- Job: carries one M16 screw of a trolley's parking brake, which grips the web of a beam from both sides. One boss sits on each side.
- Datum: the inner face of the trolley's side plate. The plate is 12 mm thick, with a 24 mm hole on the screw's axis.
- The web's face lies 99 mm from the datum, square to the axis.
- In front, the screw carries a brass pad 30 mm across and 12 mm thick, which must draw back at least 20 mm from the web. Behind, it is a brass stop, set once.
- Wheels leave a clear space 75 mm across round the axis.
- Loads: 2.5 kN along the screw, and 300 N sideways at the web.
- Indoors; the side plate is structural steel and gets coated.
- 40 a year.

The screw should leave its thread close to the web, so the boss reaches 62 mm in from the side plate. That leaves 99 - 62 - 12 = 25 mm for the pad to draw back.

I turn it from S355 bar, which welds to the plate. A 23.7 mm spigot centres it in the 24 mm hole and stops 2 mm short of the plate's outer face.

The body is 34 mm across. With the 300 N at the web, the root sees 300 x 99 = 29.7 N m, which over 3,590 mm³ is about 8 MPa. The M16 thread fills only the inner 28 mm, 1.75 diameters. Behind it the bore opens to 17.5 mm, so the tap has a short way to cut and the screw runs free. Both ends have 1 mm chamfers.

The model, in CadQuery:

```python
"""Brake boss."""

import cadquery as cq

CLEAR = {3: 3.4, 4: 4.5, 5: 5.5, 6: 6.6, 8: 9, 10: 11, 12: 13.5, 16: 17.5}
CHEEK_T = 12
BOSS_D = 34
BOSS_L = 62
BOSS_SPIGOT = 24
BOSS_THREAD = 28

SPIGOT_L = CHEEK_T - 2

boss = (
    cq.Workplane("XY")
    .circle((BOSS_SPIGOT - 0.3) / 2)
    .extrude(-SPIGOT_L)
    .union(cq.Workplane("XY").circle(BOSS_D / 2).extrude(BOSS_L))
    .faces("<Z or >Z")
    .edges()
    .chamfer(1)
    .faces(">Z")
    .workplane()
    .hole(16)
    .faces("<Z")
    .workplane()
    .hole(CLEAR[16], SPIGOT_L + BOSS_L - BOSS_THREAD)
)

result = boss
```
